One torsion spring is to serve two places in a hand-operated switch. One copy holds the contact rotors on their OFF stop; the other brings the handle's hub back from its test position.

In both, the spring works between two 3 mm pegs that stand 14 mm from the axis, one at each end. Look along the axis from the first peg to the second: at rest the second stands 229.5° clockwise from the first. In use it turns back anticlockwise relative to the first, by 90° at the rotors and 45° at the hub.

At the rotors the spring sits round an 18.2 mm arbor, in 7.2 mm of axial room. Nothing may foul the pegs.

About 0.1 Nm at rest is enough, and it should stay small beside the handle's 7 Nm. Indoor use, greased, 10,000 operations. With two per switch we need 60,000 a year.

A light torque over 90° of travel in 7.2 mm of length suits a flat torsion coil of 1.2 mm spring steel wire, bent in one piece. It has 4.33 turns at 20 mm mean diameter and 1.25 mm pitch, and takes 6.6 mm of length.

The coil is right-handed, so the moving peg opens it. If it closed instead, 90° would shrink the mean diameter to 20 × 4.33 / 4.58 = 18.9 mm, and its 17.7 mm bore would bind on the arbor. Opened, it grows to 22.4 mm outside, still within the 25 mm between the pegs' inner sides.

Both legs are straight, 13 mm long and tangent to the coil. Each lies against the outer side of its peg, 11.6 mm along, so no hooks are needed.

The wire is wound 70° further than it sits. The rate is 206,000 × 1.2⁴ / (64 × 20 × 4.5) = 74 Nmm per radian, which gives 0.09 Nm at rest and 0.2 Nm after 90°.

The part in build123d (millimetres):

```python
"""Return spring."""

from math import acos, degrees
from build123d import *

TURN = 90
TEST = 45
DEAD = 72
CRANK = 14
WING_ANGLE = 90 + (TURN - TEST) / 2
COIL_R, COIL_WIRE, COIL_PITCH, COIL_LEG, PEG_D = 10, 1.2, 1.25, 13, 3
PEG_ANGLE = degrees(acos((COIL_R - (COIL_WIRE + PEG_D) / 2) / CRANK))  # from the root of a return spring's leg to its peg
PEG_SPAN = 270 + DEAD - WING_ANGLE
COIL_TURNS = 4 + (PEG_SPAN - 2 * PEG_ANGLE) / 360
COIL_H = COIL_TURNS * COIL_PITCH

with BuildPart() as part:
    with BuildLine() as path:
        coil = Helix(COIL_PITCH, COIL_H, COIL_R)
        Line(coil @ 0 - (coil % 0) * COIL_LEG, coil @ 0)
        Line(coil @ 1, coil @ 1 + (coil % 1) * COIL_LEG)
    with BuildSketch(Plane(coil @ 0 - (coil % 0) * COIL_LEG, z_dir=coil % 0)):
        Circle(COIL_WIRE / 2)
    sweep(path=path.wire())

result = part.part
```
